The rotating turret of a robot has an access opening in its flat top disc, through which fitters reach the cables below. This cover closes it. About the waist axis, the opening runs from radius 286 to 364 mm and 24° to either side of its middle. Six M8 threads surround it: at radius 274 mm at 0° and ±36°, and at radius 378 mm at 0° and ±26°. A raised skirt begins at radius 261 mm and a stop lug at 395 mm, so the cover must lie between them. Someone may step on it with 800 N. Dust should stay out; 120 are made a year.

The cover has to fit a ring-shaped strip, so its inner and outer edges are arcs of radius 263 and 394 mm. That clears the skirt by 2 mm and the stop lug by 1 mm. It overlaps the opening by 23 mm inside and 30 mm outside, enough for the screws and a broad metal seat. Metal on metal alone would not keep dust out: the screws are about 170 mm apart, and between them a gap of a few tenths of a millimetre can stay open. So the cover is bedded on a 3 mm bead of silicone sealant, laid all round the opening, inside the screws. They squeeze it flat, and it fills the gap. The bead is renewed each time the cover comes off.

A foot is the only real load. 800 N in the middle of the 78 mm span, carried by a strip 100 mm wide, gives about 104 MPa in 3 mm steel. A thinner sheet of 2 mm would see more than twice that and could stay bent.

DC01 sheet is cut by laser, which makes the arcs and the six 9 mm holes in one go. Corners are rounded to 8 mm, and powder coating protects the steel.

The model, in CadQuery:

```python
"""Turret hatch."""

import math
import cadquery as cq

CLEAR = {3: 3.4, 4: 4.5, 5: 5.5, 6: 6.6, 8: 9, 10: 11, 12: 13.5, 16: 17.5}  # ISO 273 medium


def polar(r, angle, about=(0, 0)):
    return about[0] + r * math.cos(math.radians(angle)), about[1] + r * math.sin(math.radians(angle))


HATCH_HOLES = [polar(r, a) for r, a in ((274, 36), (274, 0), (274, -36), (378, 26), (378, 0), (378, -26))]
SHEET = 3


def sector(r0, r1, angle, thick):
    half_ring = (
        cq.Workplane("XY")
        .moveTo(0, -r1)
        .threePointArc((r1, 0), (0, r1))
        .lineTo(0, r0)
        .threePointArc((r0, 0), (0, -r0))
        .close()
        .extrude(thick)
    )
    wedge = (
        cq.Workplane("XY")
        .polyline([polar(r, way * a) for r, a, way in ((r0 - 30, angle[0] + 3, -1), (r1 + 20, angle[1], -1), (2 * r1, 0, 1), (r1 + 20, angle[1], 1), (r0 - 30, angle[0] + 3, 1))])
        .close()
        .extrude(thick)
    )
    return half_ring.intersect(wedge).edges("|Z").fillet(8)


HATCH = (263, 394, (43, 28))

# bedded on a 3 mm bead of silicone sealant, all round the opening and inside the screws
result = (
    sector(*HATCH, SHEET)
    .faces(">Z")
    .workplane(origin=(0, 0, 0))
    .pushPoints(HATCH_HOLES)
    .hole(CLEAR[8])
)
```
